Main body of a sewer crawler. Datum: middle axle's centre; x to the rear, z up.

- Wheel axles on both sides at x = -92, 0 and 92, z = 0, each in a 16 x 5 mm ball bearing whose inner face is at y = ±23.8.
- Gears 48 mm across on the axles and on 6 mm pins at x = ±46, between y = ±29.1 and ±33.6.
- Side covers lie on y = ±34, the deck on z = 29. Wheels start at y = ±41.
- Inside: two 22 mm motors at y = ±11.5, z = 0, from x = -17.5 to 64.5; bevel wheels about 31 mm across on the rear axle; boards 43 mm wide from x = -55.5.
- A tail neck, 18 mm wide and 17 high, hinges on 6 mm pins at x = 139, z = 17. It swings from level to 90 degrees up and pulls rearward with 2,200 N, or sideways with 200 N, 108 mm behind the pins.
- The camera's carrier folds down into the nose and rests there. Its keel, 24 mm wide, has its underside at z = 14.4 from x = -115 to -97; the heel behind it, 16.4 mm wide, lies at z = 23.4 and ends at x = -69. The arm's two index sectors, 25 mm across their outer faces, straddle the heel and dip to z = 26.5 between x = -86 and -78.
- Holds gas at 0.7 bar; wet, gritty sewer outside.
- 200 a year.

The axles' bearing seats, the gear centres and three sealing faces must all agree, so I mill the body from one block of 6061 and nickel-plate it against the sewer. 

The block is 68 x 58 mm. A bay 46 mm wide takes the motors with 0.5 mm to spare on each side. Gear pockets of 24.6 mm radius are sunk from both flanks, which leaves a 5.5 mm wall for the bearing seats and idler pins.

The tail's ears are milled in one piece with the hull, so the pull crosses no joint. Each is 7.8 mm thick and takes 1,100 N of the pull, or 200 x 108 / 12 = 1,800 N from the side. The pin's overhang then raises the pressure at the ear's inner edge to about 260 MPa, close to the alloy's yield. The ledge between the ears stops the neck when it is level.

The deck's seal groove, 1.2 mm deep, squeezes a 1.5 mm cord by a fifth.

CAD program (CadQuery, mm):

```python
"""Chassis."""

import cadquery as cq
from math import radians, sin

PITCH = {1.6: 0.35, 2: 0.4, 2.5: 0.45, 3: 0.5, 4: 0.7, 5: 0.8, 6: 1.0}  # ISO 261 coarse
LEAD_IN = 0.3
PRESS = 0.02
BEARING_FIT = 0.01
GROOVE_W = 2
GROOVE_DEPTH = 1.2
GLAND_M = 8
GLAND_PITCH = 1
GLAND_THREAD = 5
GLAND_DEPTH = 8.5
GLAND_WAY = 4.5
GLAND_BORE = GLAND_M - GLAND_PITCH
CHECK_D = 2.5
SIDES = (-1, 1)
WHEEL_D = 86
AXLE_PITCH = 92
AXLE_Z = WHEEL_D / 2
AXLES = (-AXLE_PITCH, 0, AXLE_PITCH)
HULL_Y, HULL_Z, NOSE_X, STERN_X, HULL_BEVEL, NOSE_BEVEL = 34, 29, -127, 124, 13, 5
BAY_X0, BAY_X1, BAY_Y, BAY_FLOOR, BAY_R, BAY_LEDGE = -57, 114, 23, -19, 8.5, 2
SLOT_Y, SLOT_END, SLOT_R = 13, -64, 5
NOSE_STEPS = [(-119, -3), (-112, 4)]
REST_X, REST_D, REST_DEPTH, REST_PROUD = -104, 10, 3, 1.5  # rubber buffer under the folded carrier
PORT_Y, PORT_Z, PORT_CROSS_X = 14, -8.5, -112
GALLERY = PORT_CROSS_X - NOSE_X + 2
EAR_Y, EAR_END = 17, 150
DECK_SCREWS = [(-74 + k * AXLE_PITCH / 2, s * 29.5) for s in SIDES for k in range(5)]
SKID_THREAD = 5.8
SKID_SCREWS = [(x, s * 26) for s in SIDES for x in (-34, 56)]
BRAKE_X = 20
IDLERS = (-AXLE_PITCH / 2, AXLE_PITCH / 2)
IDLER_PIN_D = 6
GEAR_XS = sorted(AXLES + IDLERS)
POCKET_R = 24.6
POCKET_FLOOR = 28.5
WAIST_SCREW_Z, END_SCREW = 24, 22.3
WAISTS = [(a + b) / 2 for a, b in zip(GEAR_XS, GEAR_XS[1:])]
COVER_SCREWS = [(x, s * WAIST_SCREW_Z) for x in WAISTS for s in SIDES] + [(e * (AXLE_PITCH + END_SCREW), s * END_SCREW) for e in SIDES for s in SIDES]
COVER_DOWELS = [(e * 30, -26) for e in SIDES]
INNER_BEARING_Y = 23.8
MOTOR_X = 64.5
MOUNT_FOOT = 30
MOUNT_SCREW_XS = (16, 25)
FLOOR_SCREW_XS = [BRAKE_X, *(MOTOR_X + x for x in MOUNT_SCREW_XS)]
POST_XS = (-51, -25)
POST_Y = 17.5
POSTS = [(x, s * POST_Y) for x in POST_XS for s in SIDES]
PIVOT_Z = 81
ARM_L = 126
ARM_LOW = 2
SIDE_PLAY = 0.2
KEEL_Z = -28
FOLDED_KEEL = PIVOT_Z + ARM_L * sin(radians(ARM_LOW)) + KEEL_Z - AXLE_Z
TAIL_X = 139
TAIL_Z = 60
NECK_Y = 9
NECK_Z = 8.5
PLUG_HEAD = 9.4
PORT_THREAD = 10.5
VALVE_M = 5
VALVE_THREAD = 6.6
VALVE_CORE = VALVE_M - PITCH[VALVE_M]
PLUG_CONE = (PLUG_HEAD - 6) / 2
UP, DOWN, FORE, AFT = (0, 0, 1), (0, 0, -1), (-1, 0, 0), (1, 0, 0)


def window(floor, x0, x1, half, r):
    """A block with rounded corners, from the floor up past the deck."""
    return (
        cq.Workplane("XY", origin=((x0 + x1) / 2, 0, floor))
        .rect(x1 - x0, 2 * half)
        .extrude(2 * HULL_Z)
        .edges("|Z")
        .fillet(r)
    )


def holes(spots, into, *steps):
    """Stepped holes: (diameter, depth) from the mouth inward, or (diameter, depth, diameter there) for a taper."""
    points, top = [(0, 0)], 0
    for d, depth, *end in steps:
        points += [p for p in ((d / 2, top), ((end or [d])[0] / 2, depth)) if p != points[-1]]
        top = depth
    if points[-1][0]:
        points.append((0, top))
    cutter = cq.Workplane("XZ").polyline(points).close().revolve(360, (0, 0, 0), (0, 1, 0)).val()
    return cq.Workplane("XY").newObject([cutter.moved(cq.Plane(origin=spot, normal=into).location) for spot in spots])


def tapped(d, depth):
    return (d, depth), (d - PITCH[d], depth + 2 * PITCH[d])


def seat(d, depth):
    return (d + 2 * LEAD_IN, LEAD_IN, d), (d, depth)


def gland(depth):
    """Thread for the gland screw, and the conical seat on which it squeezes the bush round the cable."""
    return (GLAND_M, GLAND_THREAD), (GLAND_BORE, GLAND_DEPTH), (GLAND_BORE, GLAND_DEPTH + 0.75, GLAND_WAY), (GLAND_WAY, depth)


def port(depth):
    """M6 port with a 90 degree seat for a flush plug."""
    return (PLUG_HEAD, PLUG_CONE, 6), (6, PORT_THREAD), (5, depth), (5, depth + 1.5, 0)


def deck_seal(wider=0):
    out = 2.3 + wider
    return window(HULL_Z - GROOVE_DEPTH, BAY_X0 - out, BAY_X1 + out, BAY_Y + out, BAY_R + out)


front, back = NOSE_X + HULL_BEVEL, STERN_X - HULL_BEVEL
knee, pin_z = HULL_Z - HULL_BEVEL, TAIL_Z - AXLE_Z

chassis = (
    cq.Workplane("XZ")
    .polyline([(NOSE_X, -knee), (front, -HULL_Z), (back, -HULL_Z), (STERN_X, -knee), (STERN_X, HULL_Z), (front, HULL_Z), (NOSE_X, knee)])
    .close()
    .extrude(HULL_Y, both=True)
)
for s in SIDES:
    chassis = chassis.cut(
        cq.Workplane("XY")
        .polyline([(NOSE_X, s * (HULL_Y - NOSE_BEVEL)), (NOSE_X + NOSE_BEVEL, s * HULL_Y), (NOSE_X, s * HULL_Y)])
        .close()
        .extrude(HULL_Z, both=True)
    )

# ears for the tail's neck; the ledge between them is its stop
ears = (
    cq.Workplane("XZ")
    .polyline([(STERN_X, -knee), (EAR_END, 3), (EAR_END, HULL_Z), (STERN_X, HULL_Z)])
    .close()
    .extrude(EAR_Y, both=True)
    .edges(">X and >Z")
    .fillet(EAR_END - TAIL_X)
)
chassis = chassis.union(ears).cut(window(pin_z - NECK_Z, STERN_X, EAR_END + 10, NECK_Y + SIDE_PLAY, 3.3))

# the folded carrier rests on a buffer in the top step of the nose slot
for end, floor in (*NOSE_STEPS, (SLOT_END, FOLDED_KEEL - REST_PROUD)):
    chassis = chassis.cut(window(floor, NOSE_X - 10, end, SLOT_Y, SLOT_R))
chassis = chassis.cut(holes([(REST_X, 0, FOLDED_KEEL - REST_PROUD)], DOWN, (REST_D, REST_DEPTH)))

# the motor mount is pushed up to a ledge in the floor, which sets the mesh of the bevel gears
for end, floor in ((BAY_X1, BAY_FLOOR + BAY_LEDGE), (MOTOR_X + MOUNT_FOOT, BAY_FLOOR)):
    chassis = chassis.cut(window(floor, BAY_X0, end, BAY_Y, BAY_R))
chassis = chassis.cut(deck_seal(GROOVE_W / 2).cut(deck_seal(-GROOVE_W / 2)))

for s in SIDES:
    inward, wall = (0, -s, 0), POCKET_FLOOR - BAY_Y
    chassis = (
        chassis
        .cut(holes([(x, s * HULL_Y, 0) for x in GEAR_XS], inward, (2 * POCKET_R, HULL_Y - POCKET_FLOOR)))
        .cut(holes([(x, s * POCKET_FLOOR, 0) for x in AXLES], inward, *seat(16 + BEARING_FIT, POCKET_FLOOR - INNER_BEARING_Y), (13, wall + 0.5)))  # bearing 688
        .cut(holes([(x, s * POCKET_FLOOR, 0) for x in IDLERS], inward, *seat(IDLER_PIN_D - PRESS, wall + 1)))
        .cut(holes([(x, s * HULL_Y, z) for x, z in COVER_SCREWS], inward, *tapped(3, 6.8)))
        .cut(holes([(x, s * HULL_Y, z) for x, z in COVER_DOWELS], inward, *seat(3 - PRESS, 5.5)))
        .cut(holes([(PORT_CROSS_X, s * POCKET_FLOOR, PORT_Z)], inward, (CHECK_D - PRESS, POCKET_FLOOR - PORT_Y)))
        .cut(holes([(0, s * POCKET_FLOOR, 16)], inward, (3, wall + 1)))  # lets the fill gas into the bay
        .cut(holes([(TAIL_X, s * EAR_Y, pin_z)], inward, *seat(6 - PRESS, EAR_Y)))
    )

chassis = (
    chassis
    .cut(holes([(x, y, HULL_Z) for x, y in DECK_SCREWS], DOWN, *tapped(3, 6.8)))
    .cut(holes([(x, y, BAY_FLOOR) for x, y in POSTS], DOWN, *tapped(2.5, 6.7)))
    .cut(holes([(x, 0, BAY_FLOOR) for x in FLOOR_SCREW_XS], DOWN, *tapped(3, 6.8)))
    .cut(holes([(x, y, -HULL_Z) for x, y in SKID_SCREWS], UP, *tapped(3, SKID_THREAD)))
    .cut(holes([(NOSE_X, PORT_Y, PORT_Z)], AFT, (VALVE_M, VALVE_THREAD), (VALVE_CORE, GALLERY), (VALVE_CORE, GALLERY + 1.3, 0)))  # gas goes in here
    .cut(holes([(NOSE_X, -PORT_Y, PORT_Z)], AFT, *port(GALLERY)))  # greases the left gears, and lets the gas out before the hull is opened
    .cut(holes([(STERN_X, 0, pin_z)], FORE, *gland(STERN_X - BAY_X1 + 1)))
)

result = chassis
```
